A servo in a small robot steers all four wheels through two rods. This part is the lever on the servo's output, one per robot, 500 a year.

Take the servo's axis as the datum, with angles seen from above. The lever hangs under a disc horn 28 mm across with four M3 threads on a 20 mm circle, one at 162° and the rest at 90° steps. The horn's centre screw has a head 6.8 mm across that reaches 2 mm below the horn and centres the lever. The rods join on upright M5 screws, 22 mm from the axis, at -121° and 162°. Those screws are clamped and must not work loose.

With the servo stalled at full lock, the rod on the -121° pin pushes with 310 N, about 250 N of it along the lever's arm. It acts 6.5 mm below the lever's lower face.

The rod pushes below the lever, so the arm bends out of its own plane, and that decides the material. In 2 mm sheet the force acts 7.5 mm from the arm's middle: 250 N x 7.5 mm over a section 14 x 2 mm is about 200 MPa, or 240 MPa with the twist from the push across the arm. S355 takes that, and soft aluminium sheet would yield.

The outline is a 30 mm hub, just larger than the horn, with a rounded arm 14 mm wide to each pin. It is laser-cut flat. The 2 mm thickness also matches the depth of the centring head. The centre hole is 7.2 mm, which leaves room for the powder coat.

Four 3.4 mm holes take the horn's screws. The two pin holes are drilled to 5.1 mm, as slop there goes straight into the steering. Their seats are masked, so that each screw clamps on bare steel.

The part in OpenSCAD (millimetres):

```openscad
// Crank.

$fn = 96;

PLATE = 2;
M3_HOLE = 3.4;
M5_HOLE = 5.1;  // close and bare, as each M5 screw is a pivot's pin
COAT_ROOM = 0.2;  // what the powder coat takes from an opening
CRANK_Y = 87;
SERVO_ARM = 22;  // the wheels turn about 0.6 degree for each degree of the servo, from lock to lock
IDLER_ARM = 32;
CRANK_SKEW = asin((SERVO_ARM + IDLER_ARM) / (2 * CRANK_Y));  // with the wheels straight, sets the rod on the 162° pin square to its arm here and to the 32 mm arm at its far end
SERVO_PINS = [-121, 180 - CRANK_SKEW];
HORN_RING = 10;
HORN_BOSS_D = 6.8;
CRANK_HUB_R = 15;
LINK_EYE = 7;

module polar(length, degrees) {
    rotate(degrees) translate([length, 0]) children();
}

// A hub, and an arm to the pin at each heading.
module crank_outline(arm, pins) {
    difference() {
        union() {
            circle(CRANK_HUB_R);
            for (angle = pins)
                rotate(angle) hull() {
                    circle(LINK_EYE);
                    translate([arm, 0]) circle(LINK_EYE);
                }
        }
        for (angle = pins)
            polar(arm, angle) circle(d = M5_HOLE);
    }
}

module horn_holes() {
    for (k = [0:3])
        polar(HORN_RING, SERVO_PINS[1] + 90 * k) circle(d = M3_HOLE);
}

module crank() {
    linear_extrude(PLATE)
        difference() {
            crank_outline(SERVO_ARM, SERVO_PINS);
            horn_holes();
            circle(HORN_BOSS_D / 2 + COAT_ROOM);
        }
}

crank();
```
